Each arm of a serving robot hangs on a bracket made of two plates welded together. This one is the plate that reaches sideways from the mast to the plate on the arm; one shape should do for left and right. 400 a year.

Datum: the mast's axis, at the height of the mast's shoulder plate; x outward, z up, mm. The mast's side is at x = 20. The shoulder plate is 60 high and has M6 threads at x 34, z ±18; this piece lies flat against its back and is screwed on from behind. The arm's plate leans 12°, its top outward; its inner face is at x 153.5 at z = 0. The body's half width scatters by 2 either way, and the joint must take that up.

Each arm carries half of a 10 kg tray: 49 N, acting 326 in front of this piece. Guests notice a drooping tray.

The load hangs far in front of the piece, so it twists the plate rather than bending it: 49 × 0.326 = 16 N·m. Thickness counts most against twist, so I take 6.35 mm S235, laser-cut, welded and then coated.

At 60 mm height the shear stress is 3 × 16,000 / (60 × 6.35²) = 20 MPa, which is low. Stiffness decides: the plate twists about 0.3° between screws and arm. The next gauge down, 4.76 mm, would twist 2.4 times as far.

The plate starts at x 24, 4 mm clear of the mast. Its outer end is cut at 12° and runs from 147 mm at the bottom to 160 mm at the top, so it meets the arm's plate along its whole height for the weld.

Two level slots, 10.6 × 6.6 mm, let it shift 2 mm in or out on the M6 screws. It is flat and plain, so the other side uses it turned over.

The part in CadQuery (millimetres):

```python
"""Shoulder web, drawn lying flat: y is up on the robot, and z runs through the thickness."""

import math
import cadquery as cq

SIDES = (1, -1)  # left, right
CLEAR = {3: 3.4, 4: 4.5, 5: 5.5, 6: 6.6, 8: 9}  # clearance holes of metric screws, by thread size
HEAVY_T = 6.35
PLATE_T = 4.76
SHOULDER_PLATE, SHOULDER_Z, SHOULDER_SCREWS, SHOULDER_SLOT = (86, 60, 4), 1198, (68, 36), 10.6  # the slots take up 2 either way in the torso's half width
WEB_H = 60
WEB_START = 24
ARMHOLE_X, ARMHOLE_Z, ARMHOLE_LEAN = 163, 1220, 12  # the flat that the arm sits on


def cos(degrees):
    return math.cos(math.radians(degrees))


def tan(degrees):
    return math.tan(math.radians(degrees))


def grid(dx, dy, x=0, y=0):
    """The four corners of a rectangle about (x, y)."""
    return [(x + i * dx / 2, y + j * dy / 2) for j in (-1, 1) for i in SIDES]


SHOULDER_HOLES = grid(*SHOULDER_SCREWS)


def web_corners():
    """Of the left web, seen from the front: it runs from the mast to the back of the arm's flange."""
    end = lambda z: ARMHOLE_X - PLATE_T / cos(ARMHOLE_LEAN) + (SHOULDER_Z + z - ARMHOLE_Z) * tan(ARMHOLE_LEAN)
    return [(WEB_START, WEB_H / 2), (WEB_START, -WEB_H / 2), *[(end(z), z) for z in (-WEB_H / 2, WEB_H / 2)]]


web = (
    cq.Workplane("XY")
    .polyline(web_corners())
    .close()
    .extrude(HEAVY_T)
    .edges("|Z and <X")
    .fillet(SHOULDER_PLATE[2])
    .faces(">Z")
    .workplane(origin=(0, 0, 0))
    .pushPoints(SHOULDER_HOLES[::2])
    .slot2D(SHOULDER_SLOT, CLEAR[6])
    .cutThruAll()
)

result = web
```
